- Clamps a micrometer's spindle by pressing on it radially, turned by a small thumb lever.
- Datum: spindle axis, distances measured outward along the screw.
- Spindle: Ø6.49, hardened to 60 HRC, ground; it must not be marked. Its guide is Ø6.50.
- Threaded wall: steel, from 3.25 to 6.0, drilled and tapped to suit this part. Outside it, a clearance hole Ø5.2 to 7.4.
- O-ring 5 × 1 lies round the screw on the face at 7.4, squeezed to 0.8 by the lever's hub.
- Lever: twelve-point socket 4.55 across flats, from 8.2 to 10.2. An M2.5 screw holds it and enters the end by 3 mm.
- Motion: from free to clamped in less than a quarter turn.
- Forced: 50 N at the lever's end, about 1,000 N on the spindle.
- Oil and coolant mist; 5,000 a year.

Clamping must take little turn but not strip a wall under 3 mm thick, which calls for a fine thread. M5 × 0.5 closes a 0.05 mm gap and half the spindle's 0.01 play in 40°. It engages 2.3 mm of wall, three quarters of it thread metal: 1,000 / (0.75 × π × 4.5 × 2.3) = 41 MPa in shear.

The point is a flat 3.5 mm across. 42CrMo4 bought at 30 HRC is strong enough without further hardening, yet softer than the spindle, so the point wears and the spindle does not.

Overall length is 6.9 mm. The thread stops at 3.3 mm, leaving a plain 5 mm neck for the O-ring. The last 2 mm is a milled hexagon, 4.5 mm across flats, which lets the lever be set in 30° steps. The M2.5 hole in it is tapped 3.7 mm deep and leaves 1 mm to the flats. The screw is turned, tumbled and blackened.

CAD program (FreeCAD, mm):

```python
"""Lock screw. z = 0 is its point, 3.3 mm from the spindle's axis when free; Z runs outward. At fitting it is run in by its hexagon until the point meets the shank; the lever goes on nearest to its shut place."""

import math
import FreeCAD as App
import Part
from FreeCAD import Vector

LOCK_D = 5
LOCK_L = 6.9
DOG_D = 3.5
DOG_L = 0.4
HEX_AF = 4.5
SOCKET_L = 2
HEX_R = HEX_AF / 2 / math.cos(math.radians(30))
LEVER_SCREW = (2.5, 0.45, 4, 5, 2.1)  # ISO 7045
LOCK_TAPPED = 3.7


def half_section(*points):
    """A profile to revolve about Z, from (diameter, z) corners."""
    corners = [Vector(d / 2, 0, z) for d, z in points]
    return Part.Face(Part.makePolygon(corners + corners[:1]))


def point_length(d):
    return d / 2 / math.tan(math.radians(59))


def tap_drill(d, pitch, tapped):
    """Diameter and full depth of the hole under a blind thread."""
    return round(d - pitch, 2), tapped + 1.6 * pitch


def blind_hole(face, way, d, depth, drill_d, drill_depth):
    """Half section of a tapped or reamed hole that goes from z = face along way, with its drill's point."""
    points = [(0, 0), (d, 0), (d, depth), (drill_d, depth), (drill_d, drill_depth), (0, drill_depth + point_length(drill_d))]
    return half_section(*[(dia, face + way * z) for dia, z in points])


neck = LOCK_L - SOCKET_L
screw = half_section((0, 0), (DOG_D, 0), (LOCK_D, DOG_L), (LOCK_D, neck), (0, neck)).revolve(Vector(0, 0, 0), Vector(0, 0, 1), 360)
corners = [Vector(HEX_R * math.cos(math.radians(a)), HEX_R * math.sin(math.radians(a)), neck) for a in range(0, 360, 60)]
hexagon = Part.Face(Part.makePolygon(corners + corners[:1])).extrude(Vector(0, 0, SOCKET_L))
d, pitch = LEVER_SCREW[:2]
hole = blind_hole(LOCK_L, -1, d, LOCK_TAPPED, *tap_drill(d, pitch, LOCK_TAPPED)).revolve(Vector(0, 0, 0), Vector(0, 0, 1), 360)

result = screw.fuse(hexagon).cut(hole).removeSplitter()
Part.show(result)
```
